Cover for the side of a robot's base, over a drive wheel and the batteries. It comes off whenever the batteries are changed. Lengths run from the front screws, heights from the floor.

- Fixing: M4 threads in a post at 0 mm, and in nuts on a rear panel's flange 296 mm behind, each at 58 and 212 mm height. All lie in one upright plane.
- The front panel's corner is 31 mm ahead of the front screws; the rear panel's outer face is 18 mm behind the rear ones.
- A rubber bumper starts 228 mm up.
- The robot crosses 12.7 mm door sills.
- The wheel's end screw turns 3.2 mm inside the mounting plane.
- It meets shoes, trolleys and vacuum cleaners.
- Four a year, two per robot, left and right.

Everything it fixes to lies in one plane, so the skirt can be a flat sheet. That also makes left and right the same part, turned over. With no flange inside, the wheel's end screw keeps its full 3.2 mm.

It is laser-cut from 1.52 mm 5052 and powder coated grey; a dent from a trolley then stays a dent and doesn't crack. The sheet is 341 mm long and 212 mm high. It ends 2 mm short of the front corner and of the rear panel's face, so it lifts straight off without catching.

The lower edge hangs 15 mm above the floor, 2.3 mm over the highest sill, and hides most of the wheel. The upper edge stops 1 mm below the bumper.

Four 5 mm holes take the M4 screws. Their 1 mm of play absorbs the difference between the post in front and the folded flange behind, and four screws keep a battery change short.

The part in CadQuery (millimetres):

```python
"""Side skirt, lying flat: x runs to the rear, with the front screws at x = -148, and y is the height above the floor."""

import cadquery as cq

THIN = 1.52
FLOOR_TOP = 36
POST_L = 198
POST_HOLE = 22
DECK_Z = FLOOR_TOP + POST_L
REAR = 166
SKIRT_Z, SKIRT_TOP, SKIRT_FRONT = 15, 227, -179
SIDE_POST_Y, WING_SCREW_Y = -148, 148

SKIRT_SCREW_Z = (FLOOR_TOP + POST_HOLE, DECK_Z - POST_HOLE)
t = THIN

holes = (
    cq.Workplane("XY")
    .pushPoints([(y, z) for y in (SIDE_POST_Y, WING_SCREW_Y) for z in SKIRT_SCREW_Z])
    .circle(5 / 2)
    .extrude(t)
)

plate = (
    cq.Workplane("XY", origin=(SKIRT_FRONT + 2, SKIRT_Z, 0))
    .box(REAR - SKIRT_FRONT - 4, SKIRT_TOP - SKIRT_Z, t, centered=False)
    .edges("|Z")
    .fillet(2)
    .cut(holes)
)

result = plate
```
